The back of a round-bodied guide robot needs a removable cover. Behind it lie batteries, fuses, loudspeaker, fan and lamps. x points backward from the robot's axis, heights are from the floor.
- It closes on a barrel-shaped body, 341 mm in radius at height 330, whose profile arcs are 900 mm above and 2,000 mm below.
- It fits between two rim tubes: the lower one's top is at 81.5 mm, the upper one's underside at 600 mm.
- Deck corners reach 252 mm to each side, as far back as x = 248.
- Frame brackets offer M4 threads on both sides at x = 238, height 254, and x = 210, height 548.
- Lamps shine out at height 503; loudspeaker and fan sit at height 425. A clear red pane for the lamps, and a grille with 3 mm slits for sound and air, are bonded inside the cover.
- Three two-headed rangers look out at height 330, at 0 and ±36 degrees; each head's sleeve needs a 20.5 mm hole, at 37 mm pitch. Under each ranger's sleeves a curved plate, 58 × 96 × 2 mm, lies on the cover's outside, held by four M3 screws at 46 × 82 mm.
- Two key switches and a charging socket, for 22 mm panel holes, go on the right side.
- One person lifts it off. Ten a year, painted.

A cover this large, light enough for one person and needed ten times a year, points to vacuum-formed ABS: an open tool and a mean wall of 3 mm. The router then cuts the openings and the edges.

It runs from height 83 to 599 mm, just clear of both rims. The back is a turned surface of 382 mm radius, with an upright band from 265 to 375 mm, so that all three rangers look out level. The flanks stand about 262 mm from the middle, outside the deck corners, and have 3 degrees of draft to leave the tool. Edges are rounded at 13 mm and creases at 20 mm, because tight corners would thin the sheet further.

The flanks' front edges are trimmed along the barrel's two arcs, so they close on it. A 424 × 60 mm window passes the lamps' light, and two 320 × 14 mm slots pass sound and air. Both would let a finger in, so the robot never runs without the pane and the grille behind them.

Four 5 mm flank holes take M4 screws with play for the forming's scatter. Keys and socket get 22.5 mm holes in the right flank. Twelve 3.4 mm holes take the screws of the rangers' plates.

CAD program (CadQuery, mm):

```python
"""Backpack."""

import math
import cadquery as cq

WALL = 3  # the mean; what is bonded inside takes up how the sheet thins
SHELL_HOLE = 5  # for M4; it takes up the scatter of frame and shell
BARREL_R, WAIST_Z, BARREL_BOTTOM, BARREL_TOP = 341, 330, 83, 599
BARREL_UPPER_ARC, BARREL_LOWER_ARC = 900, 2000
SONAR_PITCH = 37
PACK_SONAR_ANGLES = (-36, 0, 36)
SONAR_Z = (WAIST_Z - SONAR_PITCH / 2, WAIST_Z + SONAR_PITCH / 2)
BEZEL_HOLE = 20.5
SONAR_PLATE, SONAR_PLATE_SCREWS = (58, 96, 2), (46, 82)
PACK_R, PACK_ARC, PACK_BAND = 382, 620, (265, 375)
PACK_FOOT, PACK_KNEE, PACK_SHOULDER_Z, PACK_NECK = (333, BARREL_BOTTOM), (341, 140), 572, (308, BARREL_TOP)
PACK_HALF, PACK_HALF_AT, PACK_EDGE_R, PACK_CREASE_R = 262, 220, 13, 20
PACK_DRAFT = 3
PACK_SCREWS = ((238, 254), (210, 548))  # x, z on each flank
WINDOW_HALF = 212
WINDOW_Z = 503
WINDOW_H = 60
WINDOW_CORNER_R = 5.5
SLOT_HALF, SLOT_Z, SLOT_H = 160, (411, 440), 14
PANEL_FITTINGS = {"Reset button": (232, 480), "Main switch": (247, 405), "Charge socket": (250, 335)}  # x, z on the right flank
PANEL_HOLE = 22.5
CLEAR = {3: 3.4, 4: 4.5, 5: 5.5, 6: 6.6}


def sin(degrees):
    return math.sin(math.radians(degrees))


def cos(degrees):
    return math.cos(math.radians(degrees))


def polar(radius, angle):
    return (radius * cos(angle), radius * sin(angle))


def corners(length, width):
    """The points of a rectangular pattern about the origin."""
    return [(sx * length / 2, sy * width / 2) for sx, sy in ((1, 1), (-1, 1), (-1, -1), (1, -1))]


def on_arc(centre, radius, z):
    """Radius from the robot's axis, and slope of the normal, where an arc of a profile passes the height z."""
    slope = math.degrees(math.asin((z - centre[1]) / radius))
    return centre[0] + radius * cos(slope), slope


def barrel_at(z, out=0):
    arc = BARREL_UPPER_ARC if z > WAIST_Z else BARREL_LOWER_ARC
    return on_arc((BARREL_R - arc, WAIST_Z), arc + out, z)


def pack_at(z, out=0):
    if z < PACK_BAND[0]:
        (r0, z0), (r1, z1) = (PACK_FOOT, PACK_KNEE) if z < PACK_KNEE[1] else (PACK_KNEE, (PACK_R, PACK_BAND[0]))
        slope = -math.degrees(math.atan2(r1 - r0, z1 - z0))
        return r0 + (r1 - r0) * (z - z0) / (z1 - z0) + out / cos(slope), slope
    return (PACK_R + out, 0) if z < PACK_BAND[1] else on_arc((PACK_R - PACK_ARC, PACK_BAND[1]), PACK_ARC + out, z)


def upright(origin, angle):
    """An upright plane that faces the given way: z points out of it, y up."""
    return cq.Plane(origin=origin, xDir=(-sin(angle), cos(angle), 0), normal=(cos(angle), sin(angle), 0))


def level_spot(radius, angle, z):
    """A place on an upright cylinder: z points out of it, y up."""
    return upright((*polar(radius, angle), z), angle)


def flank_y(x):
    return PACK_HALF - (x - PACK_HALF_AT) * math.tan(math.radians(PACK_DRAFT))


def flank_spot(x, z, side):
    """A place on the backpack's right (1) or left (-1) flank: z points out of it, y up."""
    return upright((x, side * flank_y(x), z), side * (90 - PACK_DRAFT))


def flank_edge(lap=0):
    """Five points (x, z) on the two arcs along which the backpack's flank meets the barrel."""
    points = []
    for z in (BARREL_BOTTOM - 10, (BARREL_BOTTOM + WAIST_Z) / 2, WAIST_Z, (BARREL_TOP + WAIST_Z) / 2, BARREL_TOP + 10):
        x = PACK_HALF_AT
        for _ in range(4):
            x = math.sqrt(barrel_at(z, 1.5)[0] ** 2 - (flank_y(x) - WALL) ** 2)
        points.append((x + lap, z))
    return points


def beside_flank_edge(lap, far):
    """All that lies between the flank's edge and x = far."""
    a, b, c, d, e = flank_edge(lap)
    return (
        cq.Workplane("XZ")
        .moveTo(*a)
        .threePointArc(b, c)
        .threePointArc(d, e)
        .lineTo(far, e[1])
        .lineTo(far, a[1])
        .close()
        .extrude(PACK_R, both=True)
    )


def grown(corner, before, after, out):
    """A corner of a profile, moved so that the two faces that meet there, with these slopes, both move by out."""
    step = polar(out / cos((after - before) / 2), (before + after) / 2)
    return (corner[0] + step[0], corner[1] + step[1])


def pack_body(out=0, past=0, back=100):
    """The solid backpack, grown by out, and run on by past at its top and bottom: a turned profile between two drafted flanks."""
    shoulder_r, shoulder_slope = pack_at(PACK_SHOULDER_Z)
    run, rise = PACK_NECK[0] - shoulder_r, PACK_NECK[1] - PACK_SHOULDER_Z
    foot_slope, chin_slope, top_slope = pack_at(PACK_FOOT[1])[1], pack_at(PACK_KNEE[1])[1], math.degrees(math.atan2(-run, rise))
    foot = (pack_at(BARREL_BOTTOM / 2, out)[0], BARREL_BOTTOM / 2)
    knee = grown(PACK_KNEE, foot_slope, chin_slope, out)
    chin = grown((PACK_R, PACK_BAND[0]), chin_slope, 0, out)
    band = (PACK_R + out, PACK_BAND[1])
    shoulder = grown((shoulder_r, PACK_SHOULDER_Z), shoulder_slope, top_slope, out)
    neck = (shoulder[0] + 1.6 * run, shoulder[1] + 1.6 * rise)
    outline = (
        cq.Workplane("XY")
        .polyline([shoulder, neck, (0, neck[1]), (0, foot[1]), foot, knee, chin, band])
        .radiusArc(shoulder, -(PACK_ARC + out))
        .close()
    )
    profile = cq.Sketch().face(outline.val())
    for corner, radius in ((knee, PACK_CREASE_R - out), (chin, PACK_CREASE_R + out), (shoulder, PACK_CREASE_R + out)):
        profile = profile.vertices(cq.selectors.NearestToPointSelector((*corner, 0))).fillet(radius).reset()
    between_flanks = (
        cq.Workplane("XY", origin=(0, 0, BARREL_BOTTOM - past))
        .polyline([(x, side * (flank_y(x) + out)) for x, side in ((back, -1), (PACK_R + 20, -1), (PACK_R + 20, 1), (back, 1))])
        .close()
        .extrude(BARREL_TOP - BARREL_BOTTOM + 2 * past)
    )
    return (
        cq.Workplane(cq.Plane(origin=(0, 0, 0), xDir=(0, -1, 0), normal=(-1, 0, 0)))
        .placeSketch(profile)
        .revolve(180, (0, 0, 0), (0, 1, 0))
        .intersect(between_flanks)
        .faces("<Y or >Y")
        .edges("not %LINE")
        .fillet(PACK_EDGE_R + out)
    )


def bore(place, diameter, depth=2 * WALL, above=WALL):
    """What a drill takes out when it enters at that place."""
    return cq.Workplane(place).workplane(offset=-depth).circle(diameter / 2).extrude(depth + above)


PLATE_R = PACK_R + SONAR_PLATE[2]
FLANK_SPOTS = [flank_spot(x, z, side) for x, z in PACK_SCREWS for side in (-1, 1)]


def plate_spots(radius, angle=0, z=0):
    """The four corner screws of a sonar plate."""
    return [level_spot(radius, angle + math.degrees(x / PLATE_R), z + y) for x, y in corners(*SONAR_PLATE_SCREWS)]


PACK_HOLES = [*[(level_spot(PACK_R, angle, z), BEZEL_HOLE) for angle in PACK_SONAR_ANGLES for z in SONAR_Z],
              *[(place, CLEAR[3]) for angle in PACK_SONAR_ANGLES for place in plate_spots(PACK_R, angle, WAIST_Z)],
              *[(place, SHELL_HOLE) for place in FLANK_SPOTS], *[(flank_spot(x, z, 1), PANEL_HOLE) for x, z in PANEL_FITTINGS.values()]]


def pack_openings():
    """The window and the two sound and air slots, cut from behind."""
    window = (
        cq.Workplane("YZ", origin=(0, 0, WINDOW_Z))
        .rect(2 * WINDOW_HALF, WINDOW_H)
        .extrude(PACK_R)
        .edges("|X")
        .fillet(WINDOW_CORNER_R)
    )
    slots = (
        cq.Workplane("YZ")
        .pushPoints([(0, z) for z in SLOT_Z])
        .slot2D(2 * SLOT_HALF, SLOT_H)
        .extrude(PACK_R)
    )
    return window.union(slots)


pack = (
    pack_body()
    .cut(pack_body(-WALL, 2, 90))
    .cut(beside_flank_edge(0, 0))
    .cut(pack_openings())
)
for hole in PACK_HOLES:
    pack = pack.cut(bore(*hole))

result = pack
```
